A stepper motor has to be bolted to the end of a gearbox, square to and centred on its input shaft. The part that joins them also holds the shaft's seal and stops its front bearing. Distances run outwards from the gearbox's flat joint.

The gearbox has a 47 H7 bore and six M6 threads, 15 mm deep, on a 57 mm circle from 30° off vertical. The bearing's outer ring ends 5.5 mm inside, with a 0.5 mm shim over it. The 25 mm input shaft reaches out to 15 mm; its motor socket ends 16 mm inside. The seal is 35 x 7 mm.

The motor is 86 mm square and weighs 4 kg, with a 73 mm pilot 2 mm high, M6 bolts on a 69.6 mm square and a 35 mm long shaft. Thrust reaches 2,800 N outwards, and there is warm oil inside. Yearly need: 30,000.

The motor's face is put 23 mm from the joint. Its shaft then ends 12 mm inside, 4 mm short of the socket's end, and its pilot stays 6 mm clear of the input shaft.

A 46.96 mm spigot centres the part and reaches 5 mm in, where its rim stops the bearing's outer ring through the shim. Six M6 screws in a dish hold it: at 7 Nm they clamp with about 35 kN, far above the thrust. The dish floor is 6.5 mm thick, and the heads stay below the motor's recess. Six ribs between them tie the floor to the dish wall.

Die casting in aluminium A380 suits 30,000 a year. It forms the ribs, the pockets in the square face and the four motor slots, which stay at least 6.7 mm wide after draft and need no drilling. Turning finishes the 73.1 mm recess, the seal seat and the spigot, with a groove for a 1.5 mm O-ring.

The model, in CadQuery:

```python
"""Motor flange. z runs outwards along the input shaft from 51 mm inside the gearbox's flat joint, so the joint lies at z = 51; x points up."""

from math import acos, asin, cos, degrees, radians, sin, sqrt, tan
import cadquery as cq

DRAFT, STOCK = 1.5, 0.5
NECK_X, FLOOR_X, PLATE_X, RECESS_X, MOTOR_X = 51, 57.5, 63, 69, 74
PLATE, PLATE_TURNED_D, PILOT_D, MOTOR_HOLES = 86, 112, 73.1, 69.6
MOTOR_SLOT_L, MOTOR_SLOT_W, PLATE_RIM, PILOT_WALL_R = 10.5, 7.5, 2.5, 39.3
NECK_R, DISH_R, FLANGE_CIRCLE, EAR_R = 33, 30, 57, 5
NECK_RING_X = 48.5
NECK_GROOVE_D = 44.7
NECK_GROOVE_W = 2
SEAL_STOP_X, SEAL_STOP_D = 49, 31
FRONT_SEAT_X = 33.5
FRONT_BEARING = (25, 47, 12, 32)
INPUT_SEAL = (25, 35, 7)
SLIP = 0.04
SHIM_T = 0.5
SEAL_X = FLOOR_X - 0.3
SPIGOT_X = FRONT_SEAT_X + FRONT_BEARING[2] + SHIM_T
CLEAR_D = 6.6


def polar(r, angle):
    return r * cos(radians(angle)), r * sin(radians(angle))


FLANGE_SCREWS = [polar(FLANGE_CIRCLE / 2, 30 + 60 * k) for k in range(6)]


def turned(*profile):
    """A solid of revolution from (radius, height) corners."""
    solid = cq.Workplane("XZ").polyline(profile).close().revolve(360, (0, 0, 0), (0, 1, 0))
    return solid.rotate((0, 0, 0), (0, 0, 1), 100)


def drafted(outline, top, depth, angle=DRAFT, rounded=0):
    """An outline sunk from a height, narrowing by the draft, with its far edges rounded."""
    near = outline(0).translate((0, 0, top)).val()
    far = outline(depth * tan(radians(angle))).translate((0, 0, top - depth)).val()
    solid = cq.Workplane(obj=cq.Solid.makeLoft([far, near], True))
    return solid.faces("<Z").edges().fillet(rounded) if rounded else solid


def around_z(solid, angle):
    return solid.rotate((0, 0, 0), (0, 0, 1), angle)


def plate(inset):
    return cq.Workplane().rect(PLATE - 14, PLATE - 14).offset2D(7 - inset)


def dish(inset):
    """A round floor with a lobe at each screw, blended by arcs about fixed centres."""
    floor, lobe, blend = DISH_R - inset, 6.3 - inset, 3 + inset
    reach, a, b = FLANGE_CIRCLE / 2, DISH_R + 3, 6.3 + 3
    swing = degrees(acos((a**2 + reach**2 - b**2) / (2 * a * reach)))

    def toward(start, end, distance):
        return start + (end - start).normalized() * distance

    outline = cq.Workplane().moveTo(*polar(floor, 30 - swing))
    for k, screw in enumerate(FLANGE_SCREWS):
        angle, ear = 30 + 60 * k, cq.Vector(*screw)
        ends = []
        for turn in (-swing, swing):
            centre = cq.Vector(*polar(a, angle + turn))
            on_floor, on_lobe = cq.Vector(*polar(floor, angle + turn)), toward(centre, ear, blend)
            ends.append((on_floor, toward(centre, (on_floor + on_lobe) * 0.5, blend), on_lobe))
        (_, mid_in, lobe_in), (floor_out, mid_out, lobe_out) = ends
        outline = (
            outline.threePointArc(mid_in, lobe_in)
            .threePointArc(polar(reach + lobe, angle), lobe_out)
            .threePointArc(mid_out, floor_out)
            .threePointArc(polar(floor, angle + 30), polar(floor, angle + 60 - swing))
        )
    return outline.close()


def pocket(inset):
    """One pocket between the pilot wall, the rim and two ribs, with its corners rounded."""
    r = 1.1
    wall, rim, side, rib = PILOT_WALL_R + r, PLATE / 2 - PLATE_RIM - r, 21 / 2 + r, 12 / 2 + r
    first, last = degrees(acos(side / wall)), 45 + degrees(asin(rib / wall))
    return (
        cq.Workplane()
        .moveTo(*polar(wall, first))
        .threePointArc(polar(wall, (first + last) / 2), polar(wall, last))
        .lineTo(rim - rib * sqrt(2), rim)
        .lineTo(side, rim)
        .close()
        .offset2D(r - inset)
    )


def slot(inset):
    return cq.Workplane().slot2D(MOTOR_SLOT_L - 2 * inset, MOTOR_SLOT_W - 2 * inset)


def flange_casting():
    face, back, start, stop = MOTOR_X + STOCK, NECK_X - STOCK, SPIGOT_X - STOCK, SEAL_X - INPUT_SEAL[2] + STOCK
    spigot, seal, pilot = FRONT_BEARING[1] / 2 + 0.3, INPUT_SEAL[1] / 2 - 0.3, PILOT_D / 2 - 0.3
    gusset = (
        cq.Workplane("XZ")
        .polyline([(20, FLOOR_X - 1), (DISH_R + 1, FLOOR_X - 1), (DISH_R + 1, RECESS_X - 1)])
        .close()
        .extrude(3, both=True)
        .intersect(
            cq.Workplane("YZ")
            .polyline([(-1.5, FLOOR_X - 1), (1.5, FLOOR_X - 1), (1, RECESS_X), (-1, RECESS_X)])
            .close()
            .extrude(PLATE)
        )
    )
    gusset = gusset.edges().sort(lambda e: e.Length())[-2:].fillet(0.9)

    casting = drafted(plate, face, face - PLATE_X, rounded=1)
    casting = casting.union(
        turned((0, start), (spigot, start), (spigot + 0.2, back), (NECK_R, back), (NECK_R + 1.5, PLATE_X), (0, PLATE_X))
    )
    for x, y in FLANGE_SCREWS:
        ear = cq.Solid.makeCone(EAR_R + 0.3, 10, PLATE_X - back, cq.Vector(x, y, back))
        casting = casting.union(cq.Workplane(obj=ear))
    casting = casting.cut(drafted(dish, RECESS_X + STOCK, RECESS_X + STOCK - FLOOR_X, 3, 0.5))
    for k in range(len(FLANGE_SCREWS)):
        casting = casting.union(around_z(gusset, 60 * k))
    casting = casting.cut(
        turned((0, start), (20.3, start), (20, SEAL_STOP_X), (SEAL_STOP_D / 2, SEAL_STOP_X), (SEAL_STOP_D / 2 + 0.2, stop), (seal - 0.4, stop),
               (seal, FLOOR_X), (seal, RECESS_X + STOCK), (pilot - 0.35, RECESS_X + STOCK), (pilot, face), (0, face))
    )
    right = drafted(pocket, face, 8, 3, 0.6)
    left = right.mirror("YZ")
    motor_slot = drafted(slot, face, face - PLATE_X, 2).translate((MOTOR_HOLES / sqrt(2), 0, 0))
    for k in range(4):
        casting = (
            casting.cut(around_z(right, 90 * k))
            .cut(around_z(left, 90 * k))
            .cut(around_z(motor_slot, 45 + 90 * k))
        )
    return casting


spigot, seal, pilot, corner = (FRONT_BEARING[1] - SLIP) / 2, INPUT_SEAL[1] / 2, PILOT_D / 2, PLATE_TURNED_D / 2
groove, low, high, stop = NECK_GROOVE_D / 2, NECK_RING_X - NECK_GROOVE_W / 2, NECK_RING_X + NECK_GROOVE_W / 2, SEAL_X - INPUT_SEAL[2]
flange = flange_casting().intersect(
    turned((0, SPIGOT_X), (spigot - 0.5, SPIGOT_X), (spigot, SPIGOT_X + 0.5), (spigot, low), (groove, low), (groove, high), (spigot, high), (spigot, NECK_X),
           (corner + 3, NECK_X), (corner + 3, MOTOR_X - 3), (corner, MOTOR_X), (pilot + 0.5, MOTOR_X), (pilot, MOTOR_X - 0.5), (pilot, RECESS_X),
           (seal + 0.4, RECESS_X), (seal + 0.4, FLOOR_X), (seal, FLOOR_X - 0.7), (seal, stop), (0, stop))
)
flange = flange.copyWorkplane(cq.Workplane(origin=(0, 0, MOTOR_X))).pushPoints(FLANGE_SCREWS).hole(CLEAR_D)

result = flange
```
